- Closes the battery bay in the back of a toy robot; 100,000 a year.
- Datum: x from the robot's middle, y above the floor, z backward from the flat seat on the back shell.
- The cell's end, 20.5 wide and 9 high, is centred at x 2.7, y 24.2 and stands out to z 2.8. It may swell to 10 high.
- Beside it, at x -11.5, y 24.2, a plug 4.5 wide and 5.9 high stands out to z 1.9. Its leads turn behind it.
- A 4 mm foam pad between cell and door should be squeezed by about a quarter.
- The shell has bosses for 2.3 mm screws at (8.7, 14.8) and (-11.4, 33.4).
- Keep clear of the charging socket (x -14.1 to -1.1, up to y 17.2) and of the speaker's holes (within 9.6 of x 0, y 45.5).
- A child must not get it open without a tool, and undone screws must stay in it.

Cell and plug both stand out past the seat, so a flat plate will not do. I make a cup with an ear for each screw, moulded in ABS.

The hollow is 27.9 by 10.5 mm at the seat. That clears the plug by 0.2 mm at its outer side and still takes the cell when it has swollen to 10. It is 5.7 deep, so 5.7 - 2.8 = 2.9 mm is left for the 4 mm pad, a squeeze of 27%. The leads have 3.8 mm behind the plug.

The cup's sides are about 1.1 mm thick, its floor and the ears 1.4. The ears sit at opposite corners: the low one beside the charging socket, the high one beside the speaker's holes.

Their holes are 1.9 mm. With screws necked to 1.6 under the head, the neck turns freely and the 2.3 mm thread cannot fall through. The outer back edge is rounded by 1.2 mm for the hand. The sides have draft, so the cup leaves the mould straight backward.

The part in build123d (millimetres):

```python
"""Cell door. A cup over the cell's end and its plug, with an ear for each screw; z = 0 is its seat. Here z points forward, into the robot, so the door lies at negative z."""

import math
from build123d import *

DRAFT = 1.0
RIB_DRAFT = 0.6
CAPTIVE_HOLE_D = 1.9
CELL_Y = 24.2
DOOR = [(-15.1, 17.8, 2), (5.4, 17.8, 0.8), (5.4, 11.6, 3), (12, 11.6, 3), (12, 17.8, 0.8), (15.1, 17.8, 2), (15.1, 30.6, 2), (-8, 30.6, 0.8), (-8, 36.6, 3), (-15.1, 36.6, 3)]
DOOR_T = 1.4
DOOR_DEPTH = 7.1
DOOR_WALL = 1.2
DOOR_SCREWS = [(8.7, 14.8), (-11.4, 33.4)]


def rect(x0, x1, y0, y1, r=0):
    return [(x0, y0, r), (x1, y0, r), (x1, y1, r), (x0, y1, r)]


def outline(corners, inset=0.0, z=0.0):
    """The closed line through rounded corners, moved inward by inset (one size, or one for each edge)."""
    count = len(corners)
    insets = inset if isinstance(inset, (tuple, list)) else [inset] * count
    spots = [Vector(c[0], c[1], z) for c in corners]
    hand = math.copysign(1, sum(a.X * b.Y - b.X * a.Y for a, b in zip(spots, spots[1:] + spots[:1])))
    ways = [(b - a).normalized() for a, b in zip(spots, spots[1:] + spots[:1])]
    moved, radii, turns = [], [], []
    for k, corner in enumerate(corners):
        a, b = ways[k - 1], ways[k]
        sine = a.X * b.Y - a.Y * b.X
        turns.append(math.atan2(sine, a.dot(b)))
        moved.append(spots[k] + (b * insets[k - 1] - a * insets[k]) * (hand / sine))
        r = corner[2] if len(corner) > 2 else 0
        radii.append(r and max(r - (insets[k - 1] + insets[k]) / 2 * hand * math.copysign(1, sine), 0.25))
    runs = [r * math.tan(abs(t) / 2) for r, t in zip(radii, turns)]
    room = [min(1, 0.97 * (moved[(k + 1) % count] - moved[k]).length / max(runs[k] + runs[(k + 1) % count], 1e-9)) for k in range(count)]
    runs = [run * min(room[k - 1], room[k]) for k, run in enumerate(runs)]
    edges = []
    for k in range(count):
        start, after = moved[k] + ways[k] * runs[k], (k + 1) % count
        if runs[k]:
            edges.append(Edge.make_tangent_arc(moved[k] - ways[k - 1] * runs[k], ways[k - 1], start))
        edges.append(Edge.make_line(start, moved[after] - ways[k] * runs[after]))
    return Wire(edges)


def slope(angle):
    return math.tan(math.radians(angle))


def stepped(corners, *levels):
    """A ruled loft of one outline through levels (z, inset)."""
    return Solid.make_loft([outline(corners, inset, z) for z, inset in levels], ruled=True)


def block(corners, z0, z1, draft=RIB_DRAFT, inset=0.0):
    """The outline at z0, carried to z1 and growing on the way by the draft."""
    if not draft:
        return Solid.extrude(Face(outline(corners, inset, z0)), (0, 0, z1 - z0))
    return stepped(corners, (z0, inset), (z1, inset - abs(z1 - z0) * slope(draft)))


cup = rect(DOOR[0][0], -DOOR[0][0], DOOR[0][1], 2 * CELL_Y - DOOR[0][1], 2)
with BuildPart() as door:
    with BuildSketch():
        make_face(outline(DOOR).edges())
        with Locations(DOOR_SCREWS):
            Circle(CAPTIVE_HOLE_D / 2, mode=Mode.SUBTRACT)
    extrude(amount=-DOOR_T)
    add(block(cup, -DOOR_T, -DOOR_DEPTH, -DRAFT))
    fillet(door.edges().group_by(Axis.Z)[0], 1.2)
    add(block(cup, 0, DOOR_T - DOOR_DEPTH, -RIB_DRAFT, DOOR_WALL - 0.05), mode=Mode.SUBTRACT)

result = door.part
```
